- Moving surface of a V-tail panel. One design must serve both sides: the left panel is the right one turned over about the boom.
- Datum: the boom's axis at the wing's leading edge; x out along the panel, y aft, in mm.
- Hinge axis: from x 33, y 591, swept back 29°, on the panel's middle plane. Hinge points 38 and 122 along it, with pins 2.4 thick and 16 long and knuckles 3 thick and 3.4 wide.
- Travel: 28° up, 20° down.
- The panel's cut-out spans x 33 to 162. The panel's leading edge runs straight from x 22, y 498 to x 190, y 613, its trailing edge from x 22, y 626 to x 190, y 703; the section is symmetrical, 16.5 mm thick at the root and 7 at the tip.
- Control horn at x 48, y 614: foot 8 × 11, stem 1.6 × 4, with a backplate on the opposite face.
- Air load about 2 N; 3,000 a year.

Turning the panel over swaps up and down. The face that needs 28° of clearance on one side of the aircraft needs only 20° on the other, so both faces of the nose are bevelled at 28°. One mould then makes all 3,000.

The piece is solid bead foam, light and ample for 2 N, and its mould parts on the middle plane of the symmetrical section. It spans x 34.5 to 160.5, which leaves 1.5 mm at each end, and the ends are drafted by 2°. The nose begins 0.6 mm behind the hinge axis.

Because the hinge is swept, the pin holes do not lie along the mould's simple directions. They are drilled afterwards in a jig, 2.5 mm wide and to 16.5 mm from the hinge axis, square to it. Notches clear the knuckles. Flats on both faces seat the horn's foot and its backplate, with a slot between them for the stem.

The model, in build123d:

```python
"""Ruddervator."""

import math
from functools import cache
from build123d import *

DRAFT, FOAM_DRAFT = 1, 2
GLUE = 0.1  # glue line
AFT_THINNING = 0.25  # acts on cambered sections only; this one is symmetrical
TRAILING_T = 3  # blunt trailing edge
HINGE_GAP = 0.6
HINGE_PIN_D = 2.4
HINGE_PIN_L = 16
KNUCKLE_W = 3.4
TAIL_DEPTH = (16.5, 7)
TAIL_ROOT = (22, 498, 626)
TAIL_TIP = (190, 613, 703)
CUFF_X = 33
RUDDER_X, RUDDER_Y, RUDDER_SWEEP, RUDDER_GAP = (33, 162), 591, 29, 1.5
RUDDER_UP = 28
RUDDER_HINGES = (38, 122)
TAIL_ARM_X = 48
RUDDER_HORN_Y = 614
ARM_T = 1.6
HORN_FOOT = (8, 11)
HORN_STEM = 4
CUT, KEEP = Mode.SUBTRACT, Mode.INTERSECT


def at_x(x):
    """Sketch plane (y, z); a positive depth goes to the right."""
    return Plane.YZ.offset(x)


def at_z(z):
    """Sketch plane (x, y); a positive depth goes up."""
    return Plane.XY.offset(z)


def poly(plane, points, r=0):
    with BuildSketch(plane) as sketch:
        Polygon(*points, align=None)
        if r:
            fillet(sketch.vertices(), r)
    return sketch.sketch


def rect(plane, u0, u1, v0, v1, r=0):
    return poly(plane, [(u0, v0), (u1, v0), (u1, v1), (u0, v1)], r)


def patch(plane, u, v, w, h, r=0):
    return rect(plane, u - w / 2, u + w / 2, v - h / 2, v + h / 2, r)


def pin(start, way, d, length):
    return Solid.make_cylinder(d / 2, length, Plane(start, z_dir=way))


def slope(degrees):
    return math.tan(math.radians(degrees))


def foil_z(share, side, length, depth, camber):
    """Height of the upper (1) or lower (-1) face at that share of the chord."""
    half = 5 * (0.2969 * share ** 0.5 - 0.126 * share - 0.3516 * share ** 2 + 0.2843 * share ** 3 - 0.1036 * share ** 4)
    half *= 1 - AFT_THINNING * share ** 3 * (camber > 0)
    return 4 * camber * length * share * (1 - share) + side * (half * depth + TRAILING_T / 2 * share ** 4)


def foil_points(nose, length, depth, camber, grow=0, reach=1, count=16, crowd=0.9):
    """(y, z) from the upper trailing edge round the nose to the lower one, grown outward by grow; they crowd at the nose, and at 1 as much at the tail."""
    def point(turn):
        share = reach * (1 - math.cos(crowd * turn)) / (1 - math.cos(crowd * math.pi))
        return Vector(nose + share * length, foil_z(share, 1 if turn < 0 else -1, length, depth, camber))

    points = []
    for k in range(-count, count + 1):
        turn = math.pi * k / count
        inside = turn * (1 - 0.01 * (abs(k) == count))
        way = (point(inside + 0.001) - point(inside - 0.001)).normalized()
        here = point(turn) + Vector(way.Y, -way.X) * grow + Vector(grow * (1 - math.cos(turn)) / 2, 0)
        points.append((here.X, here.Y))
    return points


def ring(points):
    curve = Edge.make_spline([Vector(p) for p in points], parameters=list(range(len(points))))
    return Wire([curve, Edge.make_line(points[-1], points[0])])


def foil(x, section, grow=0, reach=1):
    return ring([(x, y, z) for y, z in foil_points(*section, grow, reach)])


def tail_section(x):
    """Leading edge, chord, thickness and camber of a tail panel at x."""
    (x0, *root), (x1, *tip) = TAIL_ROOT, TAIL_TIP
    nose, end, depth = (a + (b - a) * (x - x0) / (x1 - x0) for a, b in (*zip(root, tip), TAIL_DEPTH))
    return nose, end - nose, depth, 0


def skin_z(section, y, side):
    nose, length, depth, camber = section
    return foil_z((y - nose) / length, side, length, depth, camber)


@cache
def tail_panel():
    """The straight part of a tail panel."""
    return Solid.make_loft([foil(x, tail_section(x)) for x in (CUFF_X - 2, TAIL_TIP[0])])


def hinge_pin(place, way, length=HINGE_PIN_L + 0.5):
    """The hole for a hinge point's fixed (-1) or moving (1) half."""
    return pin((0, 0, 0), (0, way, 0), HINGE_PIN_D + GLUE, length).moved(place)


def hinge_notch(place, way):
    """Room for the knuckle, drafted up and down from the hinge."""
    with BuildPart() as notch:
        extrude(rect(at_z(0), -KNUCKLE_W / 2 - 0.4, KNUCKLE_W / 2 + 0.4, -way, way * 2.6), amount=14, both=True, taper=-FOAM_DRAFT)
    return notch.part.moved(place)


def horn_seats(section, y):
    """Heights of the flats under a horn's foot and under its backplate."""
    return [round(skin_z(section, y + HORN_FOOT[1] / 2, side) - side * 0.3, 1) for side in (-1, 1)]


def horn_slot(x, y, seats):
    with BuildPart() as slot:
        extrude(patch(at_z(seats[0]), x, y, ARM_T + GLUE, HORN_STEM + GLUE), amount=seats[1] - seats[0], taper=-DRAFT)
    return slot.part


def horn_room(x, y, seats):
    with BuildPart() as room:
        for z, way in zip(seats, (-1, 1)):
            extrude(patch(at_z(z), x, y, HORN_FOOT[0] + 0.3, HORN_FOOT[1] + 0.3, 1.5), amount=way * 5, taper=-FOAM_DRAFT)
        add(horn_slot(x, y, seats))
    return room.part


def bevelled(up, down):
    """What is left of a control surface behind its hinge, which lies along x."""
    nose = [(HINGE_GAP, 0), (HINGE_GAP + 15 * slope(down), -15), (90, -15), (90, 15), (HINGE_GAP + 15 * slope(up), 15)]
    with BuildPart() as room:
        extrude(poly(at_x(-30), nose), amount=300)
    return room.part


RUDDER_AXIS = Pos(RUDDER_X[0], RUDDER_Y, 0) * Rot(0, 0, RUDDER_SWEEP)
RUDDER_HINGE_PLACES = [RUDDER_AXIS * Pos(s, 0, 0) for s in RUDDER_HINGES]
RUDDER_SEATS = horn_seats(tail_section(TAIL_ARM_X), RUDDER_HORN_Y)


def ruddervator_moulding():
    with BuildPart() as span:
        extrude(rect(at_z(0), RUDDER_X[0] + RUDDER_GAP, RUDDER_X[1] - RUDDER_GAP, RUDDER_Y - 20, 720), amount=12, both=True, taper=FOAM_DRAFT)
    with BuildPart() as part:
        add(tail_panel())
        add(span.part, mode=KEEP)
        add(bevelled(RUDDER_UP, RUDDER_UP).moved(RUDDER_AXIS), mode=KEEP)
        add(horn_room(TAIL_ARM_X, RUDDER_HORN_Y, RUDDER_SEATS), mode=CUT)
        add([hinge_notch(place, 1) for place in RUDDER_HINGE_PLACES], mode=CUT)
    return part.part


with BuildPart() as part:
    add(ruddervator_moulding())
    add([hinge_pin(place, 1) for place in RUDDER_HINGE_PLACES], mode=CUT)

result = part.part
```
